- Needed: 1,500 a year, to mount a servo motor on its machine and carry the front shaft bearing. Datum: mounting face, z rearward, and the shaft axis.
- Machine: 40 H7 bore with a 0.5 mm chamfer; four M5 screws on a 63 mm circle at 45°.
- Bearing: 10 × 26 × 8 mm, front face at z = 0.6, fitted from outside and kept by a DIN 472 circlip, 26 × 1.2. Loads are 276 N radial and 101 N forward. The outer ring must not creep when warm.
- Shaft: a Ø13 collar turns behind the bearing.
- Housing: starts at z = 7.5 with a Ø47 bore; M2 threads at (23.3, 15.9) and its quarter turns, for M2 × 10 screws put in from the front; a Ø2 dowel, 3 mm proud, at (−15.9, −23.3).
- The winding starts at z = 12.1.
- Within 60 mm square; the housing joint is IP65.

Shaft and machine bore must share one axis, so spigot, mounting face, bearing seat and rear pilot are turned in one chucking from 6061-T6 bar. The blank is then milled to 53 mm square and drilled.

The spigot is 40 j6 and 2.5 mm high. Less its 0.3 mm lead-in and the bore's chamfer, 1.7 mm centres. It also leaves a 1.8 mm lip in front of the circlip groove, which takes the forward load.

The bearing seat is 25.99 mm, a light press. An O-ring in a groove at its middle grips the outer ring when the aluminium expands. Behind it, a 23 mm throat forms the shoulder and clears the collar.

The rear pilot is 46.97 mm across with an O-ring groove, and ends at z = 11.5, 0.6 mm short of the winding. Counterbores 2.3 mm deep sink the M2 heads below the mounting face. A fine vee on a 51 mm circle marks that face.

CAD program (CadQuery, mm):

```python
"""Front flange."""

from math import cos, radians, sin
import cadquery as cq

SQUARE = 53
HOUSING_AT = 7.5
LEAD_IN = 0.3
SCREW_XY = (23.3, 15.9)
SCREW_CLEAR = 2.4
SCREW_SINK_D = 4.2
SCREW_SINK = 2.3
DOWEL_XY = (-15.9, -23.3)
DOWEL_DEPTH = 3.5
DOWEL_CLEAR = 2.1
PILOT_L, PILOT_PLAY = 4, 0.03
GLAND_W = 1.5
GLAND_DEPTH = 0.8
GLAND_FROM = 1.2
CREEP_GLAND_DEPTH = 0.85  # a greased O-ring in the bearing seat seals it, and keeps the outer ring from creeping round when the aluminium is warm
FLANGE_CORNER_D = 70.7
SPIGOT_D, SPIGOT_H = 40, 2.5
DISC_D, DISC_LINE_DEPTH = 51, 0.3
BOLT_CIRCLE, BOLT_HOLE = 63, 5.3
FRONT_BEARING, FRONT_BEARING_AT = (10, 26, 8), 0.6
FRONT_SEAT_D = FRONT_BEARING[1] - 0.01  # M7, a light press
CLIP_GROOVE_D = 27.2
CLIP_GROOVE_W = 1.3
CLIP_AT = FRONT_BEARING_AT - CLIP_GROOVE_W  # 0.1 of fitting play; the lip in front has the standard's 1.8
FLANGE_THROAT_D, FLANGE_RECESS_D, FLANGE_RECESS_AT = 23, 43, 10.5
FRONT_BORE = 47
FRONT_CREEP_AT = FRONT_BEARING_AT + FRONT_BEARING[2] / 2


def polar(r, angle):
    return r * cos(radians(angle)), r * sin(radians(angle))


def quarter_turns(x, y):
    return [(x, y), (-y, x), (-x, -y), (y, -x)]


SCREW_POINTS = quarter_turns(*SCREW_XY)
BOLT_POINTS = quarter_turns(*polar(BOLT_CIRCLE / 2, 45))


def half_section(*points):
    """Radius and height of each corner of a turned shape."""
    return cq.Workplane("XZ").polyline(points).close()


def pilot(d, root, way):
    """Corners of a centring pilot with its O-ring gland, from its root to its tip."""
    r, gland = (d - PILOT_PLAY) / 2, d / 2 - GLAND_DEPTH
    steps = [(r, 0), (r, GLAND_FROM), (gland, GLAND_FROM), (gland, GLAND_FROM + GLAND_W), (r, GLAND_FROM + GLAND_W),
             (r, PILOT_L - LEAD_IN), (r - LEAD_IN, PILOT_L)]
    return [(x, root + way * z) for x, z in steps]


seat, shoulder = FRONT_SEAT_D / 2, FRONT_BEARING_AT + FRONT_BEARING[2]
flange = half_section(
    (0, -SPIGOT_H), (SPIGOT_D / 2 - LEAD_IN, -SPIGOT_H), (SPIGOT_D / 2, LEAD_IN - SPIGOT_H), (SPIGOT_D / 2, 0),
    (FLANGE_CORNER_D / 2, 0), (FLANGE_CORNER_D / 2, HOUSING_AT), *pilot(FRONT_BORE, HOUSING_AT, 1),
    (FLANGE_RECESS_D / 2, HOUSING_AT + PILOT_L), (FLANGE_RECESS_D / 2, FLANGE_RECESS_AT), (0, FLANGE_RECESS_AT),
).revolve(360, (0, 0), (0, 1))
flange = flange.intersect(cq.Workplane("XY").box(SQUARE, SQUARE, 4 * HOUSING_AT))

# Fine vee round the mounting face
flange = flange.cut(half_section(
    (DISC_D / 2 - DISC_LINE_DEPTH, 0), (DISC_D / 2 + DISC_LINE_DEPTH, 0), (DISC_D / 2, DISC_LINE_DEPTH),
).revolve(360, (0, 0), (0, 1)))

# Bearing seat with its shoulder, circlip groove and O-ring gland
flange = flange.cut(half_section(
    (0, -SPIGOT_H), (seat + LEAD_IN, -SPIGOT_H), (seat, LEAD_IN - SPIGOT_H), (seat, shoulder),
    (FLANGE_THROAT_D / 2, shoulder), (FLANGE_THROAT_D / 2, FLANGE_RECESS_AT), (0, FLANGE_RECESS_AT),
).revolve(360, (0, 0), (0, 1)))
flange = flange.cut(cq.Workplane("XY", origin=(0, 0, CLIP_AT)).circle(CLIP_GROOVE_D / 2).extrude(CLIP_GROOVE_W))
flange = flange.cut(
    cq.Workplane("XY", origin=(0, 0, FRONT_CREEP_AT))
    .circle(FRONT_BEARING[1] / 2 + CREEP_GLAND_DEPTH)
    .extrude(GLAND_W / 2, both=True)
)

flange = (
    flange
    .cut(cq.Workplane("XY").pushPoints(BOLT_POINTS).circle(BOLT_HOLE / 2).extrude(HOUSING_AT))
    .cut(cq.Workplane("XY").pushPoints(SCREW_POINTS).circle(SCREW_CLEAR / 2).extrude(HOUSING_AT))
    .cut(cq.Workplane("XY").pushPoints(SCREW_POINTS).circle(SCREW_SINK_D / 2).extrude(SCREW_SINK))
    .cut(cq.Workplane("XY", origin=(*DOWEL_XY, HOUSING_AT)).circle(DOWEL_CLEAR / 2).extrude(-DOWEL_DEPTH))
)

result = flange
```
